This housing carries the upright steering shaft of one robot wheel. It stands on the frame's floor, and a beam lies on top of it.

Datum: the floor's upper face, on the shaft axis, in mm.
- Floor: 3 thick, hole 53, four 6 mm screw holes on a 63 circle.
- Beam: underside at 80, 6 thick, bore 52, four 5.5 mm holes on the same circle. It sets the housing's position.
- Two angular-contact bearings, 25 × 47 × 12, at heights 3 to 15 and 66 to 78. Their outer rings are pressed in and the shaft's nut draws them towards each other.
- A lip seal, 47 outside and 6 wide, from −4 to 2. An encoder ring, 46.9 outside, from 80 to 84.
- A servo's flat side stands 37.5 from the axis.
- Load: 235 N sideways at the tyre, 278 below the floor's face.
- Spray from below. 240 a year.

The load works on a long lever: the upper bearing takes 235 × 287 / 63 = 1,070 N. What the bearings need most is two seats in line and a stiff wall, so I turn the housing from 6061 bar.

Outside it is a 74 mm cylinder, which just clears the servo by 0.5 mm. Inside, both ends are bored to a light press fit for 47 mm rings. A 41 mm bore between them leaves a shoulder 3 mm high for each outer ring, so the nut's preload runs through solid metal. The same bores run on to the ends and take the seal below and the encoder ring above.

Each end has a spigot of just under 52 mm diameter, 4 mm high. The upper one fits the beam closely. The lower one is loose in the floor's hole, so frame and beam don't fight over the position. Four M5 threads, 11 mm deep, in each end take the screws.

The model, in CadQuery:

```python
"""Steering housing."""

import cadquery as cq

PITCH = {3: 0.5, 4: 0.7, 5: 0.8, 6: 1.0}

N7 = 0.008
KING_BEARING = (25, 47, 12)
HOUSING_H, HOUSING_R, HOUSING_PILOT, HOUSING_PCD, SEAT_ZS = 80, 37, 52, 63, (3, 66)
KING_SEAT_R = KING_BEARING[1] / 2 - N7
STEERING_HOUSING = [(KING_SEAT_R, -4), (HOUSING_PILOT / 2 - 0.02, -4), (HOUSING_PILOT / 2 - 0.02, 0), (HOUSING_R, 0), (HOUSING_R, HOUSING_H), (HOUSING_PILOT / 2 - 0.02, HOUSING_H),
                    (HOUSING_PILOT / 2 - 0.02, HOUSING_H + 4), (KING_SEAT_R, HOUSING_H + 4), (KING_SEAT_R, SEAT_ZS[1]), (20.5, SEAT_ZS[1]), (20.5, SEAT_ZS[0] + 12), (KING_SEAT_R, SEAT_ZS[0] + 12)]


def tapped(body, face, d, depth):
    """Blind tapped holes, drilled three pitches deeper than the thread."""
    return (
        body.copyWorkplane(face)
        .polarArray(HOUSING_PCD / 2, 45, 360, 4)
        .cboreHole(d - PITCH[d], d, depth, depth + 3 * PITCH[d])
    )


housing = (
    cq.Workplane("XZ")
    .polyline(STEERING_HOUSING)
    .close()
    .revolve(360, (0, 0, 0), (0, 1, 0))
)
housing = housing.edges("%CIRCLE").edges(cq.selectors.RadiusNthSelector(-1)).chamfer(0.5)
housing = housing.faces("<Z or >Z").edges("%CIRCLE").chamfer(0.5)

housing = tapped(housing, cq.Workplane("YX"), 5, 11)
housing = tapped(housing, cq.Workplane("XY", origin=(0, 0, HOUSING_H)), 5, 11)

result = housing
```
